The glass condenser of a rotary evaporator is taken off by hand for cleaning, and one part must draw its flange onto a seal in the drive's housing, squeeze a 2 mm O-ring there by 0.4 mm, and hold the joint while there is no vacuum. Measured from the flange's sealing face, the housing's 62 × 2 mm outside thread runs from 3 mm on the condenser's side to 7 mm on the drive's side, and the housing widens at 11 mm. The flange is 49.6 mm across and 6 mm thick on a neck that stays 42 mm thick for 26 mm behind it, where a closed coil spring of 42 mm bore and 6 mm cord is stretched on after this part has passed over the flange; solvents may splash it, and 2,000 are needed a year.

The part has to pass over the flange and then pull on it. Its hole is 50.6 mm, 0.5 mm a side larger than the glass. The coil spring behind the flange is 54 mm across and cannot follow, so it becomes the shoulder that the nut pulls on. A 45° cone at the hole presses the spring forward against the flange and inward onto the neck. The spring also gives a little, so the glass is not pinched at one hard spot.

I mould the nut in polypropylene with 30% glass fibre, which ethanol and acetone do not attack, on an unscrewing core. About 8.5 mm of the housing's thread is engaged, four turns.

The wall outside the thread is about 3.5 mm and the floor 4 mm. Twenty ribs, 72 mm across, give wet hands a grip. They run plain along the mould's draw: even a 3 mm dimple in their outside, 0.8 mm deep, would lie across it and lock the nut in its cavity.

Under vacuum the air itself pushes the condenser home, which relieves the nut.

The part in build123d (millimetres):

```python
"""Cap nut. z runs along its axis toward the drive; the glass flange's sealing face lies at z = -48."""

from math import acos, sin, tan
from build123d import *

NUT_THREAD = 62
NUT_D = 72
CAP_NUT = [(NUT_THREAD / 2, -39), (34.7, -39), (34.4, -62, 1.5), (25.3, -62), (25.3, -59.9), (27.2, -58), (NUT_THREAD / 2, -58)]
FACING = Rot(90, 0, 0)


def spans(points):
    """A profile as lines (a, b) and arcs (a, middle, b), with its corners rounded."""
    out, last = [], None
    for k, p in enumerate(points):
        here = Vector(*p[:2])
        if len(p) == 3:
            a, b = ((Vector(*points[i % len(points)][:2]) - here).normalized() for i in (k - 1, k + 1))
            half = acos(a.dot(b)) / 2
            start, end = here + a * (p[2] / tan(half)), here + b * (p[2] / tan(half))
            out += [(last, start)] * (last is not None) + [(start, here + (a + b).normalized() * (p[2] / sin(half) - p[2]), end)]
            last = end
        else:
            out += [(last, Vector(*p[2:]), here) if len(p) == 4 else (last, here)] * (last is not None)
            last = here
    return [s for s in out if (s[0] - s[-1]).length > 1e-6]


def outline(points):
    runs = spans(points)
    runs += [(runs[-1][-1], runs[0][0])] * ((runs[-1][-1] - runs[0][0]).length > 1e-6)
    face = Face(Wire([Edge.make_line(*s) if len(s) == 2 else Edge.make_three_point_arc(*s) for s in runs]))
    return face if face.normal_at().Z > 0 else -face


def box(w, h, r=0, x=0, y=0):
    return [(x + i * w / 2, y + j * h / 2, *[r] * (r > 0)) for i, j in ((1, -1), (1, 1), (-1, 1), (-1, -1))]


def turn(profile, mode=Mode.ADD, at=Location()):
    """Revolves a closed profile about z."""
    return add(at * Solid.revolve(FACING * outline(profile), 360, Axis.Z), mode=mode)


def pad(points, z0, z1, draft=0, mode=Mode.ADD, at=Location()):
    """Extrudes an outline from z0 to z1; it narrows on its way by the draft."""
    face = Pos(0, 0, z0) * outline(points)
    solid = Solid.extrude_taper(face if z1 > z0 else -face, (0, 0, z1 - z0), draft) if draft else Solid.extrude(face, (0, 0, z1 - z0))
    return add(at * solid, mode=mode)


def ribs(count, r, width, z0, z1):
    """Grip ribs that stand out to r at z0, with draft toward z1."""
    with PolarLocations(r - 1.2, count):
        pad(box(2.4, width), z0, z1, 0.6)


with BuildPart() as nut:
    turn(CAP_NUT)
    ribs(20, NUT_D / 2, 6.5, -39, -60)

result = nut.part
```
